The elbow of a robot arm holds two joints at right angles; 1,200 a year. Datum: J3 axis, x forward, y left, z up.

- J3 reducer on y 44, facing left: pilot 66, sixteen M4 and a 4 mm pin on 77. Stop block beside it: three 6 mm pins, two M4. The upper arm turns beyond y 65.
- J3 motor, 88 mm across, enters from the right and ends at y -82.
- J4 reducer on x 117, z 40, facing forward: pilot 45, sixteen M3 and a 3 mm pin on 54.
- Behind it a motor bracket, a 79 mm ring with six M3 on radius 35.5, then a motor 40 mm square and 104 mm long.
- Covers on y -68 and x -64, four M4 each. Valve block on y -68, two M3, and a cable tie, one M4.
- Three M9 fittings on top, z 106.
- A felt ring round each reducer keeps dust out: 116 mm inside at J3, 112 mm at J4.

Loads: 178 N m about J3, and 1 kN m on its stop in a crash; 95 N m of bending at J4. IP40. Tooling about €8,000.

Two seats at right angles with room for two motors inside make a hollow box, and the tooling limit makes it a sand casting. A356, 5 mm walls, with draft and 2 to 5 mm of stock on the outer machined faces. The program's casting is still solid where the two reducer recesses come: discs 30 mm thick beside 5 mm walls, which would shrink and leave pores. Before it is made, pattern and cores must form both recesses to within 2 mm.

- Both reducer walls are machined to 8 mm under the screw heads. Each has its pilot bored through, with the screws coming from inside.
- The right side's window is 94 mm round for the 88 mm motor, with two lobes above. The valves screw to the rim beside it.
- The back has an 86 × 86 mm window, through which the bracket ring and the J4 motor go in.
- The wall is thickened to 7 mm under the three fittings to give them thread.

The nose toward J4 is about 128 mm square. Even a round tube of that width would see only 95,000 / (π × 61.5² × 5) ≈ 1.6 MPa, and about 17 MPa if the forearm put the whole 1 kN m of a crash through it, so castability sets the 5 mm.

In a crash the stop block's three pins, 50 mm from the J3 axis, bear on their 10 mm floor with 1,000,000 / (50 × 3 × 6 × 10) ≈ 111 MPa. A356 takes that only in temper T6, which yields at about 165 MPa, so the casting must be heat-treated.

CAD program (CadQuery, mm):

```python
"""Elbow housing."""

import math
import cadquery as cq

ELBOW_OFFSET = 40
TRAVEL = {"J3": (-223, 62)}
WALL = 5  # cast walls
DRAFT = 0.025  # 1.5 degrees
STOCK = 2  # machining stock on the castings
BOND = 0.02  # a bonded pin's hole is reamed so much over
LEAD_IN = 0.5
FINE = {9: 0.75}  # the fine thread of the air outlets and the user socket
PITCH = {3: 0.5, 4: 0.7} | FINE  # metric threads
CLEAR = {3: 3.4, 4: 4.5}  # ISO 273 medium clearance holes
CENTRE = [(0, 0)]


def polar(radius, angle):
    return radius * math.cos(math.radians(angle)), radius * math.sin(math.radians(angle))


def circle_of(pcd, count, start=0):
    return [polar(pcd / 2, start + 360 * k / count) for k in range(count)]


def oblong(x0, x1, y0, y1, r):
    return [(x1 - r, y0 + r, r), (x1 - r, y1 - r, r), (x0 + r, y1 - r, r), (x0 + r, y0 + r, r)]


def inset(outline, by):
    return [(x, y, r - by) for x, y, r in outline]


class Reducer:
    """A hollow strain wave unit with its crossed roller bearing. z = 0 is the circular spline's face; the flexspline's flange ends at z = length."""

    def __init__(self, flange_d, flange_t, body_d, length, spline_pcd, screw, pilot_d, wall, seal_d, recess_d, dowel):
        self.flange_d = flange_d
        self.flange_t = flange_t
        self.body_d = body_d
        self.length = length
        self.spline_pcd = spline_pcd
        self.screw = screw
        self.pilot_d = pilot_d
        self.wall = wall  # of the link that carries the circular spline
        self.seal_d = seal_d
        self.recess_d = recess_d
        self.dowel = dowel

    @property
    def skirt(self):  # the flange's link reaches down to the tops of the screw heads
        return self.length - self.flange_t - self.screw

    @property
    def rim(self):
        return self.skirt - JOINT_GAP

    @property
    def spline_holes(self):
        return circle_of(self.spline_pcd, SPLINE_SCREWS, 180 / SPLINE_SCREWS)

    @property
    def spline_pin(self):  # as thick as the screws
        return [(self.spline_pcd / 2, 0)]


SPLINE_SCREWS = 16
JOINT_GAP, SEAL_SEAT, FELT = 1.5, 2, 4  # a square felt ring keeps dust out of the gap; it is squeezed by an eighth
SIZE_25 = Reducer(110, 11, 90, 36, 77, 4, 66, 8, 116, 112, 6)
SIZE_17 = Reducer(80, 9, 64, 30, 54, 3, 45, 8, 112, 104, 3)
MARK, MARK_DEPTH, MARK_WAY = 4, 3, 180  # at zero, a 4 mm gauge key drops into a notch on each side of J1 to J4

STOP_RADIUS = (SIZE_25.flange_d + SIZE_25.body_d) / 4
STOP_AT = 180 - sum(TRAVEL["J3"]) / 2
STOP_HOLES = [polar(STOP_RADIUS, STOP_AT + a) for a in (50, -50)]
STOP_PINS = [polar(STOP_RADIUS, STOP_AT + a) for a in (-27, 0, 27)]

TIE_REACH = 21
MOTOR_FLANGE_D = 88
COVER_SCREW = 4
COVER_EDGE = 7


def round_rim(outline, *places):
    """Screws on the corners of an outline: (which circle, the way from its centre)."""
    return [(outline[k][0] + polar(outline[k][2] - COVER_EDGE, a)[0], outline[k][1] + polar(outline[k][2] - COVER_EDGE, a)[1]) for k, a in places]


J3_SEAT_Y = 44
ELBOW_SIDE = [(4, -5, 66), (22, 60, 50), (-46, 72, 22), (-28, -27, 40)]
ELBOW_ROWS = [(-59, 3), (-30, 0.2), (0, -1.2), (36, 0), (71, 2)]  # distance to the right, and how far the outline is drawn in there
ELBOW_NOSE = [(40, -66, 50, -22, 106, 28), (75, -67.2, 57, -24, 108.5, 29), (102, -66.5, 62, -23, 107.5, 37), (121, -64, 62.5, -22.5, 104.5, 52), (137, -62, 62, -22, 102, 61)]  # x, y0, y1, z0, z1, corner
ELBOW_RIGHT, ELBOW_BACK = 68, -64
J3_SEAT = cq.Plane((0, J3_SEAT_Y, 0), (1, 0, 0), (0, 1, 0))
J4_SEAT_X = 117
J4_SEAT = cq.Plane((J4_SEAT_X, 0, ELBOW_OFFSET), (0, 1, 0), (1, 0, 0))
ELBOW_SEAT = cq.Plane((0, -ELBOW_RIGHT, 0), (1, 0, 0), (0, -1, 0))
ELBOW_RIM = [(4, -5, 64), (22, 60, 48), (-42, 70, 22), (-26, -27, 38)]
ELBOW_COVER_HOLES = round_rim(ELBOW_RIM, (0, 320), (1, 50), (2, 140), (3, 225))
ELBOW_WINDOW = [(0, 0, 47), (28, 28, 26), (-19, 37, 13)]
BACK_SEAT = cq.Plane((ELBOW_BACK, 0, 0), (0, -1, 0), (-1, 0, 0))
BACK_WINDOW = oblong(-34, 52, -10, 76, 16)
BACK_COVER_HOLES = [(x, y) for x in (65 - COVER_EDGE, COVER_EDGE - 47) for y in (-16, 62)]
J4_MOTOR_WAY, J4_SCREW_FACE = 135, 79
BRACKET_SEAT = cq.Plane((J4_SEAT_X - SIZE_17.wall, 0, ELBOW_OFFSET), (0, *polar(1, J4_MOTOR_WAY)), (-1, 0, 0))  # a ring round the J4 pulley carries the motor, and leads its heat into the bulkhead
BRACKET_HOLES = [polar(35.5, angle) for angle in range(60, 301, 48)]
VALVES_AT = (-12, 70)
VALVE_HOLES = [(VALVES_AT[0] + x, VALVES_AT[1]) for x in (-22, 22)]
LOBE_R, LOBE_WAY = 53, 45  # where the harness comes back into the elbow
FITTING_SEAT = cq.Plane((46, -16, 106), (1, 0, 0), (0, 0, 1))
FITTINGS_AT = [(-9, 0), (9, 0)]
OUTLET_THREAD = 9
FITTING_WALL = 7
USER_SOCKET_AT = (-27, 0)


def tangents(outline):
    """Start, middle and end of each arc of an outline."""
    ways = [math.degrees(math.atan2(y1 - y0, x1 - x0) - math.acos((r0 - r1) / math.hypot(x1 - x0, y1 - y0))) for (x0, y0, r0), (x1, y1, r1) in zip(outline, outline[1:] + outline[:1])]
    arcs = []
    for k, (x, y, r) in enumerate(outline):
        sweep = (ways[k] - ways[k - 1]) % 360
        points = [polar(r, ways[k - 1] + sweep * t) for t in (0, 0.5, 1)]
        arcs.append([(x + dx, y + dy) for dx, dy in points])
    return arcs


def outlined(at, z, outline):
    """The closed outline, drawn at height z over a plane."""
    arcs = tangents(outline)
    start, middle, end = arcs[0]
    drawn = cq.Workplane(at).workplane(offset=z).moveTo(*start).threePointArc(middle, end)
    for start, middle, end in arcs[1:]:
        drawn = drawn.lineTo(*start).threePointArc(middle, end)
    return drawn.close()


def lofted(at, rows):
    """A smooth solid through (height, outline) rows."""
    return cq.Workplane(obj=cq.Solid.makeLoft([outlined(at, z, outline).val() for z, outline in rows]))


def prism(at, outline, z0, z1):
    return outlined(at, z0, outline).extrude(z1 - z0)


def turned(at, section, points=CENTRE):
    """A closed (radius, z) section, revolved about z at each point."""
    solid = cq.Workplane("XZ").polyline(section).close().revolve(360, (0, 0), (0, 1)).val()
    return cq.Workplane(at).pushPoints(points).eachpoint(lambda loc: solid.moved(loc), True)


def face_off(at, area, height):
    x0, x1, y0, y1 = area
    return cq.Workplane(at).center(x0, y0).rect(x1 - x0, y1 - y0, centered=False).extrude(height)


def bore(at, d, z0, z1, points=CENTRE):
    return cq.Workplane(at).workplane(offset=z0).pushPoints(points).circle(d / 2).extrude(z1 - z0)


def stepped(at, d, core_d, z1, deeper, points):
    """A hole from z = 0 down to z1, over a drilled core with its 140 degree point."""
    tip = deeper - core_d / 2 * math.tan(math.radians(20))
    return turned(at, [(0, 0), (d / 2, 0), (d / 2, z1), (core_d / 2, z1), (core_d / 2, deeper), (0, tip)], points)


def tap(at, size, z1, points):
    return stepped(at, size, round(size - PITCH[size], 1), z1, z1 - 2 * PITCH[size], points)


def ream(at, d, z1, points):
    return stepped(at, d, round(d - 0.2, 1), z1, z1 - 1, points)


def zero_mark(unit, at, z0, z1):
    """A notch in the edge of a link, cut in one set-up with the reducer's seat."""
    ends = [polar(unit.seal_d / 2 + FELT + out, MARK_WAY) for out in (0.5, 6)]
    return prism(at, [(*end, MARK / 2) for end in ends], z0, z1)


def spline_seat(body, unit, at, clear_d, spot_d):
    """The recess, wall and seal seat of the link that carries a reducer's circular spline."""
    seal_floor, through = unit.rim - SEAL_SEAT, -unit.wall - STOCK - 1
    seal_seat = cq.Workplane(at).workplane(offset=seal_floor).circle(clear_d / 2).circle(unit.seal_d / 2).extrude(SEAL_SEAT)
    pilot_r = unit.pilot_d / 2
    lead_in = [(0, LEAD_IN), (pilot_r + 2 * LEAD_IN, LEAD_IN), (pilot_r - LEAD_IN, -2 * LEAD_IN), (0, -2 * LEAD_IN)]
    return (
        body.cut(bore(at, clear_d, unit.rim + 4, unit.rim), clean=False)
        .cut(seal_seat, clean=False)
        .cut(zero_mark(unit, at, seal_floor, seal_floor - MARK_DEPTH), clean=False)
        .cut(bore(at, unit.recess_d, unit.rim, 0), clean=False)
        .cut(bore(at, unit.pilot_d, 0, through), clean=False)
        .cut(turned(at, lead_in), clean=False)
        .cut(bore(at, spot_d, through, -unit.wall), clean=False)
        .cut(bore(at, CLEAR[unit.screw], 0, through, unit.spline_holes), clean=False)
        .cut(ream(at, unit.screw + BOND, -unit.wall - 0.5, unit.spline_pin), clean=False)
    )


def elbow_nose(wall=0):
    def crowned(y0, y1, z0, z1, r):  # top and bottom fall away from the parting
        a, b, c, d = oblong(y0, y1, z0, z1, r)
        rise = DRAFT * max(y1 - r, -y0 - r)
        return [a, b, (0, b[1] + rise, r), c, d, (0, d[1] - rise, r)]

    return lofted(cq.Plane.named("YZ"), [(x, inset(crowned(*size), wall)) for x, *size in ELBOW_NOSE])


def elbow_side(rows, wall=0):
    return lofted(cq.Plane.named("XZ"), [(y, inset(ELBOW_SIDE, by + wall)) for y, by in rows])


def elbow_skin():
    top = SIZE_25.rim + STOCK
    return (
        elbow_side(ELBOW_ROWS[:3])
        .union(elbow_side(ELBOW_ROWS[2:]))
        .union(elbow_nose())
        .union(turned(J3_SEAT, [(0, 10), (127.5 / 2, 10), (127 / 2, top), (0, top)]))
    )


def elbow_room():
    end_wall, bulkhead = J3_SEAT_Y - SIZE_25.wall - STOCK, J4_SEAT_X - SIZE_17.wall - STOCK
    x0, y0, z0 = ELBOW_BACK + 8, 8 - ELBOW_RIGHT, -80
    limits = cq.Workplane("XY", origin=(x0, y0, z0)).box(bulkhead - x0, 53 - y0, 120 - z0, centered=False)
    return (
        elbow_side(ELBOW_ROWS, WALL)
        .union(elbow_nose(WALL))
        .intersect(limits)
        .cut(bore(J3_SEAT, SIZE_25.recess_d + 24, end_wall - J3_SEAT_Y, 20))
        .cut(prism(FITTING_SEAT, [(0, 0, 18), (*USER_SOCKET_AT, 10)], -FITTING_WALL, 10))
        .union(prism(ELBOW_SEAT, ELBOW_WINDOW, -9, 4))
    )


elbow = elbow_skin().cut(elbow_room())

# side cover face, with the threads for the cover, the tie and the valves
elbow = (
    elbow.cut(face_off(ELBOW_SEAT, (-70, 74, -74, 113), 4), clean=False)
    .cut(tap(ELBOW_SEAT, COVER_SCREW, -10.5, ELBOW_COVER_HOLES), clean=False)
    .cut(tap(ELBOW_SEAT, 4, -9.5, [polar(LOBE_R + TIE_REACH, LOBE_WAY)]), clean=False)
    .cut(tap(ELBOW_SEAT, 3, -9, VALVE_HOLES), clean=False)
)

# J3 seat and its stop
stop_through = -SIZE_25.wall - STOCK - 1
elbow = (
    spline_seat(elbow, SIZE_25, J3_SEAT, 132, MOTOR_FLANGE_D + 2)
    .cut(ream(J3_SEAT, SIZE_25.dowel + BOND, stop_through, STOP_PINS), clean=False)
    .cut(tap(J3_SEAT, SIZE_25.screw, stop_through - 1, STOP_HOLES), clean=False)
)

# J4 seat and the motor bracket's holes
elbow = spline_seat(elbow, SIZE_17, J4_SEAT, 134, J4_SCREW_FACE).cut(
    bore(BRACKET_SEAT, CLEAR[3], -SIZE_17.wall, 1, BRACKET_HOLES), clean=False
)

# back cover face and window
elbow = (
    elbow.cut(face_off(BACK_SEAT, (-60, 70, -60, 100), 6), clean=False)
    .cut(prism(BACK_SEAT, BACK_WINDOW, 0, -12), clean=False)
    .cut(tap(BACK_SEAT, COVER_SCREW, -10.5, BACK_COVER_HOLES), clean=False)
)

# fittings
elbow = elbow.cut(bore(FITTING_SEAT, 14, 8, 0, [USER_SOCKET_AT, *FITTINGS_AT]), clean=False).cut(
    tap(FITTING_SEAT, OUTLET_THREAD, -FITTING_WALL - 2, [USER_SOCKET_AT, *FITTINGS_AT]), clean=False
)

result = elbow
```
